Twelve tapered rollers run between the two rings of a wheel bearing. Design the part that spaces them and keeps them on the inner ring when the outer ring is off.

Heights are from the inner ring's back face. Each roller is 8.9 mm long, 7.0 mm across at the large end and 6.4 mm at the small. Its large end centres at radius 15.26 mm, height 2.75 mm, and its axis leans 8.76° inward going up.

The inner ring has ribs of 29 mm diameter up to height 2.6 mm and 23.4 mm from 11.5 to 13 mm. The small one must get past the rollers at assembly. The outer raceway starts at height 3.25 mm, radius 18.7 mm, and closes in at 10.76°. Touch neither ring, stay between heights 0 and 14.25 mm, and let grease in at the top.

It turns at 920 rpm in grease at 100 °C and carries no wheel load. We make 200,000 bearings a year, with one in each.

With no wheel load to carry, 1 mm DC01 strip is enough, and at this volume dies pay. A conical shell is drawn with its small end spread for filling, then pierced, coined and shaved. The steel is soft enough to be closed once the inner ring is in.

The wall slopes at 10.2°, outside the roller axes and 0.9 mm inside the outer raceway. Twelve windows, 9.2 mm long, give each roller 0.15 mm of play at either end. They narrow from 6.8 to 5.8 mm, always less than the roller, so none can fall outward.

The bars' inner edges are bevelled to a 44° pocket, which leaves the roller 0.08 mm a side. The bevels fade out at the large ring so that the coining punch can leave. Bars stay at least 1.6 mm wide.

At the top the wall turns inward as a flange with a 27 mm bore, which ties the bars together and leaves 1.8 mm round the small rib for grease.

The model, in FreeCAD:

```python
"""Cage."""

import FreeCAD as App
import Part
from FreeCAD import Vector
from math import cos, radians, sin, tan

WIDTH = 14.25  # with the cup seated
CUP_ANGLE = 10.76
CUP_SMALL_D = 33.27
ROLLERS = 12
ROLLER_TAPER = 2  # half of the included angle
ROLLER_LENGTH = 8.9
REACH = 100.2  # from the apex to the large end
SHEET = 1
CAGE_ANGLE = 10.2  # its outside points at the apex too
CAGE_TOP = 13.6
CAGE_RIM = 1
CAGE_HOLE_D = 27
CAGE_BEND_R = 0.8
WINDOW_W = (6.8, 5.8)  # at the large and the small end, narrower than the roller
WINDOW_R = 0.5
END_PLAY = 0.15  # at each end of a roller
SIDE_PLAY = 0.08  # at each coined edge
POCKET_ANGLE = 44  # between the coined edges
COIN_OUT = (1.15, 1.6)  # how far out from a roller's axis the coining reaches: it runs out at the large ring, which its punch must pass
APEX = WIDTH + CUP_SMALL_D / 2 / tan(radians(CUP_ANGLE))
ROLLER_ANGLE = CUP_ANGLE - ROLLER_TAPER


def radius_at(angle, z):
    """Radius at height z of the cone with that half-angle about the apex."""
    return (APEX - z) * tan(radians(angle))


def roller_radius(z):
    """Radius of a roller at z from its large end."""
    return (REACH - z) * tan(radians(ROLLER_TAPER))


def on_roller(z, out=0):
    """(r, z) in the bearing of the point z from a roller's large end and out from its axis."""
    a = radians(ROLLER_ANGLE)
    return (REACH - z) * sin(a) + out * cos(a), APEX - (REACH - z) * cos(a) + out * sin(a)


def roller_place(k):
    r, z = on_roller(0)
    turn = App.Placement(Vector(0, 0, 0), App.Rotation(Vector(0, 0, 1), 360 / ROLLERS * k))
    return turn * App.Placement(Vector(r, 0, z), App.Rotation(Vector(0, 1, 0), -ROLLER_ANGLE))


def coined_width(z, out):
    """Half the width of a pocket between its coined edges, out from the roller's axis."""
    a = radians(POCKET_ANGLE / 2)
    return (roller_radius(z) + SIDE_PLAY - out * sin(a)) / cos(a)


WINDOW_ENDS = (-END_PLAY, ROLLER_LENGTH + END_PLAY)
WINDOW = [(side * w / 2, z) for side in (1, -1) for w, z in list(zip(WINDOW_W, WINDOW_ENDS))[::side]]
COINED = {z: [(out, side * coined_width(z, out)) for side in (-1, 1) for out in (top, 0)[::side]] for z, top in zip(WINDOW_ENDS, COIN_OUT)}


def cage_wall(spread=0):
    """Rim and shoulder of the cage's wall, outside and then inside."""
    rim = Vector(radius_at(CAGE_ANGLE, CAGE_RIM), 0, CAGE_RIM)
    shoulder = Vector(radius_at(CAGE_ANGLE, CAGE_TOP) + spread, 0, CAGE_TOP)
    wall = (shoulder - rim).normalize()
    inner_rim = rim + Vector(-wall.z, 0, wall.x) * SHEET
    inner_shoulder = inner_rim + wall * ((CAGE_TOP - SHEET - inner_rim.z) / wall.z)
    return rim, shoulder, inner_rim, inner_shoulder


def make_basket(spread=0):
    """The cage without its windows; with spread, its small end stands so much further out."""
    rim, shoulder, inner_rim, inner_shoulder = cage_wall(spread)
    hole = CAGE_HOLE_D / 2 + spread
    section = Part.Face(Part.makePolygon([
        rim, shoulder, Vector(hole, 0, CAGE_TOP), Vector(hole, 0, CAGE_TOP - SHEET), inner_shoulder, inner_rim, rim
    ]))
    basket = section.revolve(Vector(0, 0, 0), Vector(0, 0, 1), 360)
    for corner, r in ((shoulder, CAGE_BEND_R + SHEET), (inner_shoulder, CAGE_BEND_R)):
        bend = [e for e in basket.Edges if all(v.Point.isEqual(corner, 1e-5) for v in e.Vertexes)]
        basket = basket.makeFillet(r, bend)
    return basket


window = Part.Face(Part.makePolygon([Vector(0, y, z) for y, z in [*WINDOW, WINDOW[0]]]))
window = window.extrude(Vector(roller_radius(0), 0, 0))
corners = [e for e in window.Edges if abs(e.tangentAt(e.FirstParameter).x) > 0.9]
window = window.makeFillet(WINDOW_R, corners)
coining = Part.makeLoft(
    [Part.makePolygon([Vector(x, y, z) for x, y in [*outline, outline[0]]]) for z, outline in COINED.items()],
    True,
)
pocket = window.fuse(coining).removeSplitter()

cage = make_basket()
for k in range(ROLLERS):
    cage = cage.cut(pocket.transformed(roller_place(k).toMatrix()))

result = cage
Part.show(result)
```
